The pelvis of a walking indoor robot needs covers, one in front and one behind, 8,000 a year in all, to keep fingers and bedding off its frame and wiring. From a datum on the vertical waist axis (x outward from the middle, y sideways, z up), the frame is an upright drum of 87 mm diameter up to z = −3 and a cross barrel of 88 mm at z = −102.5, reaching y = ±60, with its lowest lugs at z = −151; it looks the same after half a turn, and on each side offers two upright M3 threads at x = 8, y = ±51 in flats at z = −29.2. Behind, a circuit board with its screws reaches x = 51.5 within y = ±26 and z = −53 to −96; in front, a 20 mm square sensor reaches x = 53 at z = −104, and the legs turn about the barrel's axis beyond y = ±66.

The frame repeats after half a turn, so I make one cover that serves front and rear, and one mould makes all 8,000. ABS, 2.2 mm thick (2 mm in the roof) and painted, is enough for a part that carries only knocks. It leaves its mould straight forward, so roof and flanks have draft, 0.8° on the roof, and each half stops 0.2 mm short of the middle plane.

The waist opening is 88 mm, which leaves 0.5 mm round the drum. At the hips the cut starts at 90 mm, first meets the cover at about 95 mm, 3 mm clear of the barrel, and sweeps out to 112 mm toward the moving leg. There it leaves 12 mm round the barrel, so the opening alone doesn't keep fingers out: a child's gets in, and on the rear cover it could reach the circuit board. A web across the inside of each opening therefore bars the way, up to 1.3 mm thick at the wall and drafted 0.5° a side, with its outer face at y = ±29, cut out to 90 mm round the barrel and 88 mm round the drum; it clears the board by 1.8 mm and leaves the mould with the rest. It ends at x = 30, where the draft has thinned it to 0.8 mm; from there to the middle plane the drum closes the way above the barrel, and below it the cover's edge leaves under 5 mm, too little for a finger. The barrel's ends outside the web stay bare, so the web guards the wiring, but fingers still reach the frame there and that need stays missed. To meet it, the cover must close round the barrel out to y = ±60, and whether the leg leaves room for that over its whole travel is still to be checked before the mould is made. The model below doesn't have this closure round the barrel yet. A facet runs down beside each hip. Inside, the front wall clears both board and sensor.

The roof rests on the two flats. Its 3.4 mm screw holes lie across the mould's pull, so they are drilled afterwards, which saves slides.

The model, in CadQuery:

```python
"""Pelvis cover."""

import math
import cadquery as cq

FAR = 600  # beyond any piece
DRAFT = 0.8  # degrees, on the moulded covers
TAPER = math.tan(math.radians(DRAFT))


def curve(poles):
    """A closed smooth line inside a polygon of poles."""
    n = len(poles)
    points = [(poles[k % n] + poles[(k + 1) % n] * 4 + poles[(k + 2) % n]) * (1 / 6) for k in range(n + 1)]
    tangent = (poles[2] - poles[0]) * 0.5
    edge = cq.Edge.makeSpline(points, tangents=[tangent, tangent], parameters=[float(k) for k in range(n + 1)], scale=False)
    return cq.Wire.assembleEdges([edge])


def eased(rows, count):
    """Rows on curves that pass through the given ones and never overshoot them, closer where the outline turns."""
    gap = lambda p, q: math.hypot(q[0] - p[0], max(abs(v - u) for u, v in zip(p[1:], q[1:])))
    steps = [gap(p, q) for p, q in zip(rows, rows[1:])]
    rates = [[(v - u) / h for u, v in zip(p, q)] for p, q, h in zip(rows, rows[1:], steps)]
    slopes = [rates[0], *([2 * u * v / (u + v) if u * v > 0 else 0 for u, v in zip(p, q)] for p, q in zip(rates, rates[1:])), rates[-1]]
    marks = [sum(h ** 0.6 for h in steps[:k]) for k in range(len(steps) + 1)]
    out = []
    for i in range(count):
        s = marks[-1] * i / (count - 1)
        k = min(sum(mark <= s for mark in marks), len(steps)) - 1
        t, h = (s - marks[k]) / (marks[k + 1] - marks[k]), steps[k]
        out.append([(1 + 2 * t) * (1 - t) ** 2 * u + t * (1 - t) ** 2 * h * p + t * t * (3 - 2 * t) * v + t * t * (t - 1) * h * q
                    for u, v, p, q in zip(rows[k], rows[k + 1], slopes[k], slopes[k + 1])])
    return out


def skin(sections):
    """A smooth solid through sections (z, [poles (x, y)])."""
    rows = eased([[t, *(v for pole in poles for v in pole)] for t, poles in sections], min(max(2 * len(sections), 8), 26))
    return cq.Solid.makeLoft([curve([cq.Vector(a, b, r[0]) for a, b in zip(r[1::2], r[2::2])]) for r in rows])


def oval(a0, a1, b0, b1, full):
    """The poles of a section; a fullness of 0.9 is nearly square."""
    a, b, wide, high = (a0 + a1) / 2, (b0 + b1) / 2, (a1 - a0) / 2, (b1 - b0) / 2
    p = full
    unit = [(-1, 0), (-1, -p), (-p, -1), (0, -1), (p, -1), (1, -p), (1, 0), (1, p), (p, 1), (0, 1), (-p, 1), (-1, p)]
    return [(a + wide * u, b + high * v) for u, v in unit]


def drafted(a0, a1, b0, b1, full):
    """An oval whose flanks lean in toward a1, for a half that leaves its mould that way."""
    a, b = (a0 + a1) / 2, (b0 + b1) / 2
    return [(u, v - math.copysign(1.5 * TAPER, v - b) * (u - a) * (abs(v - b) > 0.499 * (b1 - b0))) for u, v in oval(a0, a1, b0, b1, full)]


def closing(row, depth, in_a, in_b):
    """Rows that round an end off: over depth, the section draws in by in_a and in_b on each side."""
    t, a0, a1, b0, b1, full = row
    turns = [math.radians(d) for d in (0, 22, 44, 64, 82)]
    return [(t + depth * math.sin(u) / math.sin(turns[-1]), a0 + in_a * (f := 1 - math.cos(u)), a1 - in_a * f, b0 + in_b * f, b1 - in_b * f, full)
            for u in turns]


SCREW_CLEAR = 3.4
HIP_DROP = 102.5
PELVIS_TOP = -27
PELVIS_BARREL = 88
PELVIS_NECK = 87
PELVIS_COVER_SCREW = (8, 51)
SHELL = 2.2  # wall of the covers
PELVIS_ROWS = [*closing((-33.5, -56, 56, -62, 62, 0.72), 6.8, 6, 6), (-48, -59.5, 59.5, -64.5, 64.5, 0.75), (-68, -61, 61, -65, 65, 0.76), (-98, -60, 60, -61, 61, 0.66),
               (-120, -55, 55, -54, 54, 0.6), (-138, -44, 44, -45, 45, 0.6),
               (-149, -31, 31, -36, 36, 0.62), (-154, -18, 18, -29, 29, 0.66), (-155.5, -8, 8, -24, 24, 0.7)]
PELVIS_ROOM = [(-28.6, -50.5, 50.5, -56.5, 56.5, 0.72), (-31, -52.8, 52.8, -58.8, 58.8, 0.72), (-35, -54.1, 54.1, -60.1, 60.1, 0.72),
               (-48, -57.3, 57.3, -62.3, 62.3, 0.75), (-68, -58.8, 58.8, -62.8, 62.8, 0.76),
               (-98, -57.7, 57.7, -58.7, 58.7, 0.66), (-119.5, -52.8, 52.8, -51.8, 51.8, 0.6),
               (-136.5, -42.3, 42.3, -43.2, 43.2, 0.6), (-147.2, -29.8, 29.8, -34.5, 34.5, 0.62), (-152, -17.5, 17.5, -27.5, 27.5, 0.7),
               (-153.3, -8, 8, -23, 23, 0.72)]
HIP_OPENING = [(0, 29), (PELVIS_BARREL + 2, 29), (106, 36), (112, 50), (112, 90), (0, 90)]  # diameter and y of the one sweep round a hip
PELVIS_FACET = [(-68, 45, 60.5, 0.55), (-80, 43, 57.7, 0.62), (-95, 34, 57.9, 0.58), (-110, 28, 56, 0.57), (-125, 23, 51.3, 0.63), (-138, 24, 41.6, 0.74),
                (-149, 25, 31, 0.8)]
PELVIS_WEB, WEB_DRAFT = (30, 60, 29, 1.3), 0.5  # x of its free edge and of its root in the wall, y of its outer face, thickness at the root; degrees a side


def pelvis_body(rows, wall=0.0):
    body = cq.Workplane(obj=skin([(r[0], drafted(*r[1:])) for r in sorted(rows)]))
    for z, s in ((PELVIS_TOP - wall, 1), (rows[-1][0] + 0.2, -1)):
        body = body.cut(
            cq.Workplane("XY")
            .box(2 * FAR, 2 * FAR, FAR)
            .translate((0, 0, s * FAR / 2))
            .rotate((0, 0, 0), (0, 1, 0), s * DRAFT)
            .translate((0, 0, z))
        )
    return body


def pelvis_facets(wall=0.0):
    sections = [
        cq.Wire.makePolygon(
            [cq.Vector(*p, z) for p in ((x - 1.3 * wall + fall * (y - 5), 5), (x - 1.3 * wall + fall * (y - 58), 58), (100, 58), (100, 5))],
            close=True,
        )
        for z, y, x, fall in PELVIS_FACET
    ]
    return cq.Workplane(obj=cq.Solid.makeLoft(sections)).mirror("XZ", union=True)


def pelvis_webs():
    """They are left standing in the room, and keep fingers that come in at the hips from the board."""
    edge, root, y, thick = PELVIS_WEB
    lean = math.tan(math.radians(WEB_DRAFT)) * (root - edge)
    return (
        cq.Workplane("XY", origin=(0, 0, -160))
        .polyline([(root, y), (edge, y - lean), (edge, y - thick + lean), (root, y - thick)])
        .close()
        .extrude(140)
        .mirror("XZ", union=True)
    )


def pelvis_openings():
    """The rear half, and the ways for waist, barrel and hips."""
    rear = cq.Workplane("XY").box(FAR, 2 * FAR, 2 * FAR).translate((0.2 - FAR / 2, 0, 0))
    neck = cq.Workplane("XY").circle((PELVIS_NECK + 1) / 2).extrude(-HIP_DROP)
    barrel = cq.Workplane("XZ", origin=(0, FAR, -HIP_DROP)).circle((PELVIS_BARREL + 2) / 2).extrude(2 * FAR)
    corners = [(d / 2, y) for d, y in HIP_OPENING]
    profile = (
        cq.Sketch()
        .polygon(corners + corners[:1])
        .vertices(cq.selectors.NearestToPointSelector((*corners[2], 0)))
        .fillet(14)
        .reset()
        .vertices(cq.selectors.NearestToPointSelector((*corners[3], 0)))
        .fillet(60)
        .reset()
    )
    hip = cq.Workplane("XY", origin=(0, 0, -HIP_DROP)).placeSketch(profile).revolve(360, (0, 0, 0), (0, 1, 0))
    return [rear, neck, barrel, hip, hip.mirror("XZ")]


def pelvis_cover_moulding():
    room = pelvis_body(PELVIS_ROOM, SHELL - 0.2).cut(pelvis_facets(SHELL)).cut(pelvis_webs())
    cover = pelvis_body(PELVIS_ROWS).cut(pelvis_facets()).cut(room)
    for opening in pelvis_openings():
        cover = cover.cut(opening)
    return cover


blank = pelvis_cover_moulding()
x, y = PELVIS_COVER_SCREW
screws = (
    cq.Workplane("XY", origin=(0, 0, PELVIS_TOP))
    .pushPoints([(x, y), (x, -y)])
    .circle(SCREW_CLEAR / 2)
    .extrude(-(SHELL + 0.5))
)

result = blank.cut(screws)
```
